At the bow of an underwater robot, this part keeps a camera's window in its housing. It sits in the robot's nose, where knocks are common.

- Housing flange: 92 × 34 mm, 9 mm thick. M3 × 12 screws come through it from behind, at x ±42, y ±13 mm from the centre.
- Window: its rim, 81.4 × 28.4 mm, lies flush in the flange. Its middle, 73.4 × 20.4 mm with 4.2 mm corners, stands 6 mm out of it. It needs 0.3 mm of play and must not stand proud of this part.
- Load: at sea the water presses the window home. On a hot deck the air inside pushes it out with about 30 N, besides the O-ring's own force.
- Seawater, knocks, cleaning with brushes.
- Yearly need: 30.

The window's middle stands 6 mm out, so a 6 mm plate protects its edges and ends level with it. I laser-cut it from 316, which takes knocks and needs no paint, then tumble and polish it.

The outline follows the flange, 92 × 34 mm, with 3 mm corners. The opening is 74 × 21 mm, which gives the window its play and still covers its rim by 3.7 mm on every side.

Threads are cut from behind and stay blind, so the front has no screw heads to catch dirt or be knocked. A 12 mm screw leaves 3 mm beyond the flange. The threads are 3.8 mm deep and the holes 4.6 mm, short of the front face. That is a short grip, but each of the four screws carries only about 8 N of the air's push, besides its share of the O-ring's squeeze.

The part in CadQuery (millimetres):

```python
"""Camera bezel. Screwed on from behind."""

import cadquery as cq

SIDES = (-1, 1)
PITCH = {3: 0.5}


def both(*spots):
    return [(s * x, y) for s in SIDES for x, y in spots]


BEZEL, BEZEL_R, CAMERA_POCKET, CAMERA_POCKET_R = (92, 34, 6), 3, (74, 21), 4.5
BEZEL_SCREWS = both((42, -13), (42, 13))


def drilling(size, tap_depth, depth):
    """The room that drill and tap leave."""
    r = (size - PITCH[size]) / 2
    return (
        cq.Workplane("XZ")
        .polyline([
            (0, 0),
            (size / 2, 0),
            (size / 2, tap_depth),
            (r, tap_depth),
            (r, depth),
            (0, depth + 0.6 * r),
        ])
        .close()
        .revolve(360, (0, 0), (0, 1))
    )


camera_opening = (
    cq.Workplane("XY")
    .rect(*CAMERA_POCKET)
    .extrude(-BEZEL[2])
    .edges("|Z")
    .fillet(CAMERA_POCKET_R)
)

bezel = (
    cq.Workplane("XY")
    .rect(*BEZEL[:2])
    .extrude(-BEZEL[2])
    .edges("|Z")
    .fillet(BEZEL_R)
    .cut(camera_opening)
)

screw_hole = drilling(3, 3.8, 4.6)
for x, y in BEZEL_SCREWS:
    bezel = bezel.cut(screw_hole.translate((x, y, -BEZEL[2])))

result = bezel
```
